- Job: carry a trailing support wheel beside a mower's cutting deck and let it follow the ground.
- Origin: axis of an 8 mm steel rod, at this arm's inboard face; rearward, up and outboard positive.
- The arm is fixed to the rod, which turns in the deck.
- Wheel: its 8 mm axle bolt meets the arm's inboard face 103.6 rearward, 8 up and 25.1 outboard. The axle's outboard end points 16 degrees forward. The wheel is inboard, its centre 109 behind the rod.
- Swing: 70 degrees down from the upper stop.
- Deck: a stop rib faces down 10.2 above the rod's axis, 34 to 38 behind it. A flat roof lies 17 above the axis, from 13 in front of the rod to 43 behind it.
- Loads at the wheel's centre: 78 N up, 50 N sideways.
- Wet grass. 10,000 a year.

The wheel's axle is turned by 16 degrees, and a single bend in a flat blank gives that angle. The arm is 4 mm stainless 304, blanked, bent and welded to the rod, then painted.

Sideways load decides the thickness. 50 N at 109 mm makes 5.5 N m at the rod's hole, where 12.3 mm of width is left: about 166 MPa, against a yield of some 210. Upward load is easy: 78 N x 73 mm = 5.7 N m beyond the stop, on a 20.4 mm deep section, is 21 MPa.

The arm makes both of its own stops. Its upper edge lies 10.2 mm above the rod and meets the rib when the wheel is up. A rounded tail in front of the rod, 7 mm in radius and centred 14 mm away, swings up and touches the roof when the wheel has dropped 70 degrees.

The bend starts clear of the rod, so the hole stays round for welding.

The part in FreeCAD (millimetres):

```python
"""Left wheel arm. x runs rearward from the rod, z outward; one bend gives the wheel its toe-in."""

import FreeCAD as App
import Part
from FreeCAD import Vector
from math import acos, asin, cos, radians, sin, tan

ROOF = 43
ROD_AT = (144, 26)
ROD_D = 8
OMNI_AT = (240, 35, 34)
OMNI_TOE = 16
OMNI_SWING = 70
OMNI_ARM = 4
OMNI_OFFSET = 19.5
OMNI_BEND = 128


def outline(corners):
    """A face through corners (u, v) or (u, v, radius)."""
    points, runs = [Vector(c[0], c[1], 0) for c in corners], []
    for k, corner in enumerate(corners):
        here, radius = points[k], corner[2] if len(corner) > 2 else 0
        back, on = (points[k - 1] - here).normalize(), (points[(k + 1) % len(points)] - here).normalize()
        if radius > 0:
            half = acos(back.dot(on)) / 2
            reach, bulge = radius / tan(half), radius / sin(half) - radius
            runs.append((here + back * reach, here + (back + on).normalize() * bulge, here + on * reach))
        else:
            runs.append((here,))
    edges = []
    for run, following in zip(runs, runs[1:] + runs[:1]):
        if len(run) == 3:
            edges.append(Part.Arc(*run).toShape())
        edges.append(Part.LineSegment(run[-1], following[0]).toShape())
    return Part.Face(Part.Wire(edges))


ARM_STOP = (108, 36.2)
TOE = radians(OMNI_TOE)
OMNI_SEAT = (OMNI_AT[0] + OMNI_OFFSET * cos(TOE), OMNI_AT[1] + OMNI_OFFSET * sin(TOE))  # the axle meets the arm here
OMNI_LEG = (OMNI_BEND - OMNI_SEAT[1]) / cos(TOE)
TAIL, TAIL_R = 14, 7
TAIL_ANGLE = asin((ROOF - ROD_AT[1] - TAIL_R) / TAIL) - radians(OMNI_SWING)  # it meets the roof when the wheel hangs lowest
ARM_HALF, ARM_APEX, ARM_LEAD, AXLE_RISE = ARM_STOP[1] - ROD_AT[1], ROD_AT[0] - OMNI_BEND, 2 * OMNI_ARM * tan(TOE / 2), OMNI_AT[2] - ROD_AT[1]
ARM_LEG = [(ARM_LEAD, -ARM_HALF), (40, -ARM_HALF, 60), (OMNI_LEG + 11, AXLE_RISE - 11, 10), (OMNI_LEG + 11, AXLE_RISE + 11, 10), (OMNI_LEG - 12, AXLE_RISE + 11, 20), (34, ARM_HALF, 40), (ARM_LEAD, ARM_HALF)]


def arm_tail(start):
    """The tail, the round about the rod and the straight arm up to the bend."""
    tail = Vector(-TAIL * cos(TAIL_ANGLE), TAIL * sin(TAIL_ANGLE), 0)
    way = Vector(cos(TAIL_ANGLE), -sin(TAIL_ANGLE), 0)
    side = acos((TAIL_R - ARM_HALF) / TAIL)
    up = Vector(cos(side - TAIL_ANGLE), sin(side - TAIL_ANGLE), 0)
    down = Vector(cos(-side - TAIL_ANGLE), sin(-side - TAIL_ANGLE), 0)
    # the lower tangent runs into the arm's straight edge here
    corner = Vector(ARM_HALF * (1 + down.y) / down.x, -ARM_HALF, 0)
    low, high, top = Vector(start, -ARM_HALF, 0), Vector(start, ARM_HALF, 0), Vector(0, ARM_HALF, 0)
    return Part.Face(Part.Wire([
        Part.Arc(tail + up * TAIL_R, tail - way * TAIL_R, tail + down * TAIL_R).toShape(),
        Part.LineSegment(tail + down * TAIL_R, corner).toShape(),
        Part.LineSegment(corner, low).toShape(),
        Part.LineSegment(low, high).toShape(),
        Part.LineSegment(high, top).toShape(),
        Part.Arc(top, (up + Vector(0, 1, 0)).normalize() * ARM_HALF, up * ARM_HALF).toShape(),
        Part.LineSegment(up * ARM_HALF, tail + up * TAIL_R).toShape(),
    ]))


start = ARM_APEX - ARM_LEAD
leg = App.Placement(Vector(ARM_APEX, 0, 0), App.Rotation(Vector(0, -1, 0), OMNI_TOE))
thickness = Vector(0, 0, OMNI_ARM)

part = arm_tail(start).extrude(thickness)
section = Part.Face(Part.makePolygon([
    Vector(start, -ARM_HALF, 0),
    Vector(start, ARM_HALF, 0),
    Vector(start, ARM_HALF, OMNI_ARM),
    Vector(start, -ARM_HALF, OMNI_ARM),
    Vector(start, -ARM_HALF, 0),
]))
bend = section.revolve(Vector(start, 0, 2 * OMNI_ARM), Vector(0, -1, 0), OMNI_TOE)
part = part.fuse(bend)
part = part.fuse(outline(ARM_LEG).extrude(thickness).transformed(leg.toMatrix())).removeSplitter()

rod_hole = Part.makeCylinder((ROD_D + 0.1) / 2, OMNI_ARM)
axle_hole = Part.makeCylinder(8.2 / 2, OMNI_ARM, Vector(OMNI_LEG, AXLE_RISE, 0)).transformed(leg.toMatrix())
part = part.cut(rod_hole).cut(axle_hole)

result = part
Part.show(result)
```
